This piece holds a stepper motor behind a flat 10 mm wall, while the motor's pulley drives a toothed belt in front of it. Datum: the motor's shaft; x points along the belt to the idler.

- Motor: flange 56.4 mm square and 5 thick, four plain 5.2 mm holes on a 47.14 mm square, pilot 38.1 mm in diameter and 1.6 high.
- Wall: a 30 mm hole for the pulley, and two M5 threads at x 41, y ±17.
- The belt is tensioned by moving the motor 3 mm each way along x, then locking it.
- Belt pull: the belt drives its slide with up to 125 N. Each of its two strands is tensioned to 125 N, so that neither goes slack, and together they pull the shaft with 250 N toward +x, 17.5 mm in front of the wall's rear face.
- The piece goes in through a window from x −35 to 56, y ±31.
- 400 a year.

The motor's holes are plain, so the threads must be in this plate. I mill it from 6 mm aluminium 6061-T6, with the pilot bore and the four M5 threads in one set-up, so that the motor sits square to its fixing. The bore is 38.2 mm, 0.1 over the pilot, with a chamfered mouth on the motor's side.

Two slots, 11.5 by 5.5 mm, let an M5 screw shift 3.25 mm each way. Both lie toward the idler, outside the motor's flange, where a key reaches them. That side also suits the load. The belt pulls in front of the wall, so it presses the plate's far end against the wall and adds only 250 × 17.5 / 72 = 61 N to the pull on the two screws.

The outline, 83 by 60 mm with rounded corners, passes the window with room for the adjustment.

The model, in OpenSCAD:

```openscad
// Motor plate.

$fn = 96;
eps = 0.01;

function grid(us, vs) = [for (u = us, v = vs) [u, v]];
function both(half, middle = 0) = [middle - half, middle + half];

CLEAR_M5 = 5.5;
LEAD_IN = 0.5;
NEMA23 = grid(both(23.57), both(23.57));
MOTOR_PLATE_T = 6;
TENSION_SCREWS = grid([41], both(17));

module oblong(us, vs, radius) {
    offset(r = radius) offset(delta = -radius)
        translate([us[0], vs[0]])
            square([us[1] - us[0], vs[1] - vs[0]]);
}

module holes(points, d) {
    for (p = points)
        translate([p[0], p[1], -MOTOR_PLATE_T - eps])
            cylinder(d = d, h = MOTOR_PLATE_T + 2 * eps);
}

// Bore with a chamfered mouth on the underside.
module seat(d, lead_in = LEAD_IN) {
    holes([[0, 0]], d);
    translate([0, 0, -MOTOR_PLATE_T - eps])
        cylinder(r1 = d / 2 + lead_in + eps, r2 = d / 2 - eps, h = lead_in + 2 * eps);
}

module slots(points, length, width) {
    for (p = points)
        hull()
            holes([for (x = both((length - width) / 2, p[0])) [x, p[1]]], width);
}

difference() {
    translate([0, 0, -MOTOR_PLATE_T])
        linear_extrude(MOTOR_PLATE_T)
            oblong([-31, 52], both(30), 3);
    seat(38.2);
    holes(NEMA23, 5);
    slots(TENSION_SCREWS, 11.5, CLEAR_M5);
}
```
